A spring-driven hinge on a satellite's boom swings its arm once, from folded to open. A post at each end of the swing stops the arm. At the open end a flat spring latch on the arm also drops over a screw head on top of the post.

- Base: a 15.88 mm plate. The post is held from behind by an M8 x 30 screw in a 9 mm hole.
- The arm passes 50 mm above the plate; its outer face is 65.9 mm above it.
- The latch strip lies on that outer face and must slide over the post without touching it.
- The latch's catch is an M4 x 8 cap screw in the post's top.
- The arm's edge is set for a round post of 16 mm diameter.
- Landing load: about 750 N, sideways, at the arm's height.
- Vacuum, no upkeep; 12 a year.

The landing load bends the post at its foot: 750 N x 58 mm is 43 N m. A 16 mm bar with an M8 thread up its middle sees about 115 MPa there, roughly half the yield of 303 stainless. Aluminium could carry it too, but the arm strikes along a line, and steel dents less. 303 turns well and needs only passivating.

The length is 65.68 mm. That puts the top 0.2 mm under the arm's outer face, so the latch strip clears the post yet still meets the full height of the catch screw.

The M8 thread is 17 mm deep; the screw uses 14 mm of it after the plate. The M4 thread in the top is 10 mm deep for an 8 mm screw. The post at the folded end does not need that thread, but having it makes both posts one piece. Small chamfers break the ends and keep the foot flat on the plate.

The model, in CadQuery:

```python
"""Stop post."""

import cadquery as cq

FLANGE_T = 8
OUTPUT_Z = 42
STOP_D = 16
PADDLE_T = 15.88
PITCH = {3: 0.5, 4: 0.7, 5: 0.8, 6: 1.0, 8: 1.25, 10: 1.5, 12: 1.75, 16: 2.0, 20: 2.5}


def tap(body, face, d, depth):
    """A blind thread; the core hole runs on under it."""
    body = body.faces(face).workplane(origin=(0, 0, 0)).hole(d, depth)
    return body.faces(face).workplane(origin=(0, 0, 0)).hole(round(d - PITCH[d], 1), depth + 2 * PITCH[d])


STOP_HEIGHT = FLANGE_T + OUTPUT_Z + PADDLE_T - 0.2

post = (
    cq.Workplane("XY")
    .circle(STOP_D / 2)
    .extrude(STOP_HEIGHT)
    .faces("<Z")
    .edges()
    .chamfer(0.3)
    .faces(">Z")
    .edges()
    .chamfer(0.5)
)
post = tap(post, "<Z", 8, 17)
post = tap(post, ">Z", 4, 10)

result = post
```
